A carriage runs along a beam, and an inductive switch near each end of the stroke must see it coming. One target on the carriage serves both switches. It is fixed to the inner face of a 20 mm steel cheek, which faces the beam 52 mm away. Each switch is 12 mm in diameter, points upwards with its axis 32 mm from the cheek, and passes 1.5 mm below the target. It must trip 60 mm before the carriage touches its buffer and stay covered for 10 mm beyond. The travel speed is 1 m/s, among resin drips and dust. Make 20 a year.

Length follows from the switching: 60 mm ahead, 10 mm beyond and the switch's 6 mm radius make 76 mm, so the dog is 80 mm long. Being symmetrical, it serves both ends of the stroke.

It must cover the switch out to 32 + 6 = 38 mm from the cheek. At 45 mm it does so with 7 mm over, and still clears the beam by 7 mm.

Plain S235 gives an inductive switch its full range, which aluminium would not. The dog is a length of flat bar, 20 mm thick, sawn and tapped. Two M6 threads, 50 mm apart and 12 mm deep, face the cheek, so the screws come through from the cheek's open side and nothing projects toward the switches.

The model, in CadQuery:

```python
"""Trip dog. It lies against the cheek at z = 0, z runs level toward the beam, and +y is up on the machine."""

import cadquery as cq

PITCH = {3: 0.5, 4: 0.7, 5: 0.8, 6: 1, 8: 1.25, 10: 1.5, 12: 1.75, 16: 2}  # ISO 261 coarse
TRIP = dict(l=80, w=20, h=45, screws=[(-25, 0), (25, 0)])


def tapped(d, depth):
    """Blind tapped holes: the thread, three pitches of core hole, and the drill's point."""
    pitch = PITCH[d]
    core, bottom = round(d - pitch + 0.01, 1), depth + 3 * pitch
    return (
        cq.Workplane("XZ")
        .polyline([
            (0, 0),
            (d / 2, 0),
            (d / 2, depth),
            (core / 2, depth),
            (core / 2, bottom),
            (0, bottom + 0.3 * core),
        ])
        .close()
        .revolve(360, (0, 0), (0, 1))
    )


dog = cq.Workplane("XY").box(TRIP["l"], TRIP["w"], TRIP["h"], centered=(True, True, False))
for x, y in TRIP["screws"]:
    dog = dog.cut(tapped(6, 12).translate((x, y, 0)))

result = dog
```
